A 64 mm propeller turns inside this ring, which guides the water and keeps obstacles off the blade tips. From its lower end, the blades sweep roughly 2 to 11 mm up.

Two flat supports hold it from opposite sides, each 38.5 mm from the axis, with M3 screws at 6 and 18 mm up that reach 4.5 mm inward. One support also has a 3 mm dowel at 12 mm, equally deep, which sets the ring true to the motor. Side knocks reach 100 N and may push the ring over by 0.55 mm; location error and bearing play take about 0.4 mm more, and the blades must stay free. A second ring runs alongside on an axis 74 mm away. It lives in fresh and salt water, may be 28 mm long at most, and 1,000 are needed a year.

Movement, location and play can add up to about 0.95 mm, so I leave 1.5 mm round the blades: a 67 mm bore. A 1.5 mm wall makes the outside 70 mm, which leaves 4 mm to the neighbouring ring. At 24 mm long it covers the blades and gives both screws at each side sound metal.

The thin wall can't hold a thread, so two pads rise to the supports at 38.5 mm. There the metal is 5 mm thick: the screws and the dowel stop 0.5 mm short of the bore and can't touch a blade. The pads' flanks run out at 45 degrees and blend into the band with a 6 mm radius.

I turn the ring from 6061-T6 tube, which wastes less than solid bar and gives a round bore, then mill the pads and drill them. The dowel hole is 0.01 mm under size for a press fit. Both bore edges have 0.5 mm chamfers, and the piece is anodised.

The model, in OpenSCAD:

```openscad
// Duct. A thin band with a flat pad on either side, which gives the screws their seat and thread.

$fn = 240;
eps = 0.01;

PAD_REACH = 38.5; // thrust axis to the faces of the duct's pads, on which the two flat supports lie
DUCT_AT = 114;
M3 = 3;
PIN_PRESS = 0.01;
LEAD_IN = 0.5;
BREAK = 0.3;
DUCT_SCREWS_AT = [120, 132];
DOWEL_D = 3;
DUCT_DOWEL_AT = (DUCT_SCREWS_AT[0] + DUCT_SCREWS_AT[1]) / 2;
DUCT_D = 70;
DUCT_WALL = 1.5;
DUCT_L = 24;
DUCT_BORE = DUCT_D - 2 * DUCT_WALL;
PAD_W = 7;
PAD_BLEND = 6;

module duct_sketch() {
    corner = PAD_W / 2 + PAD_REACH; // the pads' flanks lie at 45 degrees
    offset(r = -PAD_BLEND) offset(delta = PAD_BLEND) {
        circle(d = DUCT_D);
        intersection() {
            circle(r = corner, $fn = 4);
            square([DUCT_D / 2, 2 * PAD_REACH], center = true);
        }
    }
}

// Bore with a lead-in at both ends
module bore() {
    r = DUCT_BORE / 2;
    rotate_extrude()
        polygon([
            [0, -eps],
            [r + LEAD_IN + eps, -eps],
            [r, LEAD_IN],
            [r, DUCT_L - LEAD_IN],
            [r + LEAD_IN + eps, DUCT_L + eps],
            [0, DUCT_L + eps]
        ]);
}

// Countersunk hole, down from z = 0
module dowel_hole() {
    r = (DOWEL_D - PIN_PRESS) / 2;
    sink_r = DOWEL_D / 2 + BREAK;
    rotate_extrude()
        polygon([
            [0, -DUCT_L / 2],
            [r, -DUCT_L / 2],
            [r, r - sink_r],
            [sink_r + eps, eps],
            [0, eps]
        ]);
}

difference() {
    linear_extrude(DUCT_L) duct_sketch();
    bore();
    for (height = DUCT_SCREWS_AT)
        translate([0, 0, height - DUCT_AT])
            rotate([90, 0, 0])
                cylinder(d = M3, h = 2 * PAD_REACH + 2, center = true);
    translate([0, PAD_REACH, DUCT_DOWEL_AT - DUCT_AT])
        rotate([-90, 0, 0])
            dowel_hole();
}
```
